One of four hangers by which rotating cranks raise and lower a robot's load deck. Datum: the deck's underside, above the middle of the hanger; mm.

- The deck has clearance holes for M5 screws at x ±20.
- A crank roller, 19 diameter and 11 wide, runs at z -129. As the crank turns, it wanders ±2.3 in x. It must both push the deck up and pull it down.
- The crank's face is 0.6 from the roller's side.
- A tie strip 22 wide in x and 3 thick links the hangers. Its underside lies at z -8, and one M5 screw at x 0 holds it down.
- If one corner jams, a single hanger takes the actuator's whole peak, 1,500 N, up or down.
- Dry and sealed; 200 a year.

The roller needs a closed slot, since it works in both directions. I laser-cut the hanger from 10 mm 6061 plate, just narrower than the roller, and tap its top edge for the deck's screws.

The slot is 19.4 high, so the roller turns freely with little lost motion. At 26 long it lets the roller move ±3.3, against the ±2.3 it needs.

Pushing up, the roller bears on a bar 14 deep that spans 30. With 1,500 N that is at most 11 N m and 34 MPa. Pulling down, the 8 mm under the slot sees about 90 MPa. Both are low for this alloy.

The body widens from 42 at the bottom to 56 at the top, to reach the screws at ±20. A window between two legs about 8 wide saves weight. A notch 22.4 x 8 takes the tie strip, and 18 mm of metal below it hold that strip's thread.

The part in build123d (millimetres):

```python
"""Lifter. Hangs under the deck. A crank's roller runs in its slot, and so pushes the deck up and pulls it down.
Drawn flat from the slot's middle: y is the height, with the deck's underside at y = 129.2, and z runs through the plate."""

from build123d import *

DECK_Z = 549
LIFT = 50
CRANK_Z = 445
ROLLER_D = 19
LIFTER_T = 10
LIFTER_SCREW_X = 20
SLOT_L = 26
SLOT_H = ROLLER_D + 0.4
LIFTER_Z = CRANK_Z - LIFT / 2 + (ROLLER_D - SLOT_H) / 2
TIE_W = 22
TIE_DROP = 8
PITCH = {3: 0.5, 4: 0.7, 5: 0.8, 6: 1, 8: 1.25, 10: 1.5}
DOWN = (Align.CENTER, Align.CENTER, Align.MAX)


def face(origin, outward, x_dir=None):
    """A work plane whose z points out of the metal."""
    return Plane(origin, x_dir or ((0, 1, 0) if outward[0] else (1, 0, 0)), outward)


def holes(plane, points, d, depth):
    with Locations(plane), Locations(*points):
        Cylinder(d / 2, depth, align=DOWN, mode=Mode.SUBTRACT)


def tapped(plane, points, m, depth):
    """Blind threads, drilled three pitches deeper."""
    holes(plane, points, m, depth)
    holes(plane, points, m - PITCH[m], depth + 3 * PITCH[m])


def outline(points, plane=Plane.XY, radius=0):
    turning = sum(p[0] * q[1] - q[0] * p[1] for p, q in zip(points, [*points[1:], points[0]]))
    with BuildSketch(plane) as flat:
        Polygon(*(points if turning > 0 else points[::-1]), align=None)
        if radius:
            fillet(flat.vertices(), radius)
    return flat.sketch


def both_sides(half):
    """An outline from its right half."""
    return [*half, *[(-u, v) for u, v in half[::-1]]]


def pair(reach):
    return [(-reach, 0), (reach, 0)]


top, wall = DECK_Z - LIFTER_Z, 8
with BuildPart() as lifter:
    with BuildSketch():
        add(outline(both_sides([(SLOT_L / 2 + wall, -SLOT_H / 2 - wall), (LIFTER_SCREW_X + wall, top)]), radius=2))
        SlotOverall(SLOT_L, SLOT_H, mode=Mode.SUBTRACT)
        add(outline(both_sides([(SLOT_L / 2 + 2, SLOT_H / 2 + 14), (LIFTER_SCREW_X - 1, top - 26)]), radius=8), mode=Mode.SUBTRACT)
        with Locations((0, top)):
            Rectangle(TIE_W + 0.4, 2 * TIE_DROP, mode=Mode.SUBTRACT)
    extrude(amount=LIFTER_T)
    tapped(face((0, top, LIFTER_T / 2), (0, 1, 0)), pair(LIFTER_SCREW_X), 5, 15)
    tapped(face((0, top - TIE_DROP, LIFTER_T / 2), (0, 1, 0)), [(0, 0)], 5, 11)

result = lifter.part
```
